Each track of the robot runs round two idlers and a raised drive wheel, and this part holds the outer ends of the idler axles. Datum: the floor midway between the idlers, x forward, z up, mm.

- Idler axles: M4 screws at x ±134, z 47.3, each adjustable 1.5 inward and 6.5 outward. Washers of 16 diameter on both faces clamp with 480 N.
- Tabs 20 × 5 of two cross panels: x ±55 at z 56.3; x −45.5 and 8.5 at z 103.8.
- The taut track leaves free the space above z 14.3, within 34 of the idler axes and within 19.2 of the drive axis at (−38, 127.3). A slack track may rest on this part's edge.

The drive wheel needs no support here. Track pull puts up to 77 N on this part at each axle. Rooms are dry, but humidity changes with the seasons. Make 40 a year.

I follow the track's own triangle, so that a slack row finds a smooth edge to lie on. The corners have radii of 30 mm about the idler axes and 17.5 mm about the drive axis. That keeps 3 mm from the track at the floor and about 1.7 mm at the top.

The plate is 5 mm plywood, cut by laser. The axle slots are 4.5 mm wide and 12.5 mm long, which gives the M4 screws their 8 mm of travel. The 480 N clamp spreads over about 149 mm² of wood beside the slot, or 3.2 MPa. Friction on the two faces then holds 2 × 0.3 × 480 = 288 N against 77 N, so the slots need no stops or teeth.

Four slots of 20.2 × 5.2 mm take the tabs with 0.2 mm of play. Each has at least 16 mm of wood between it and the plate's edge.

CAD program (CadQuery, mm):

```python
"""Outer plate."""

import math
import cadquery as cq

EYE_R = 4.3
FACE_Z = -6
TREAD_T = 4  # the tread faces the floor
HINGE_Z = TREAD_T - FACE_Z
IDLER_DRUM = 66
WHEELBASE = 268
AXLE_Z = HINGE_Z + EYE_R + IDLER_DRUM / 2
MOTOR_X = -38
MOTOR_RISE = 80
MOTOR_Z = AXLE_Z + MOTOR_RISE
PLY = 5
PLY_PLAY = 0.2  # in tab and slot joints
LOWER_TOP = AXLE_Z + 11.5
DECK_STEP = 47.5
UPPER_TOP = LOWER_TOP + DECK_STEP
LOWER_WEB = (-75, 75)
UPPER_WEB = (-65.5, 28.5)
WEB_TAB = 20  # two on each web, into the outer plate
WEB_TAB_IN = 20
PLATE_END_R = 30
PLATE_TOP_R = 17.5  # a taut track clears the plates' edges by 1.7 or more
M4_HOLE = 4.5
TAKE_UP = (-1.5, 6.5)  # each axle slides so far in and out; both together take up more than one row, which can then come out


def row(count, pitch):
    return [pitch * (i - (count - 1) / 2) for i in range(count)]


def web_tabs(web):
    return web[0] + WEB_TAB_IN, web[1] - WEB_TAB_IN


def plate_outline():
    """A rounded triangle about the three wheel axes, with the axle screws' slots; the sketch's y is the height over the floor."""
    wheels = [(WHEELBASE / 2, AXLE_Z, PLATE_END_R), (MOTOR_X, MOTOR_Z, PLATE_TOP_R), (-WHEELBASE / 2, AXLE_Z, PLATE_END_R)]
    corners = []
    for (ax, ay, ra), (bx, by, rb) in zip(wheels, wheels[1:] + wheels[:1]):
        out = math.atan2(by - ay, bx - ax) - math.acos((ra - rb) / math.hypot(bx - ax, by - ay))
        c, s = math.cos(out), math.sin(out)
        corners.append(((ax + c * ra, ay + s * ra), (bx + c * rb, by + s * rb)))
    outline = cq.Workplane("XY").moveTo(*corners[0][0])
    for i, (start, end) in enumerate(corners):
        if i > 0:
            outline = outline.moveTo(*start)
        following = corners[(i + 1) % len(corners)][0]
        outline = outline.lineTo(*end).tangentArcPoint(following, relative=False)
    return (
        outline.close()
        .pushPoints([(x, AXLE_Z) for x in row(2, WHEELBASE + sum(TAKE_UP))])
        .slot2D(TAKE_UP[1] - TAKE_UP[0] + M4_HOLE, M4_HOLE)
    )


tabs = [(x, top - PLY / 2) for web, top in ((LOWER_WEB, LOWER_TOP), (UPPER_WEB, UPPER_TOP)) for x in web_tabs(web)]
plate = (
    plate_outline()
    .pushPoints(tabs)
    .rect(WEB_TAB + PLY_PLAY, PLY + PLY_PLAY)
    .extrude(PLY)
)

result = plate
```
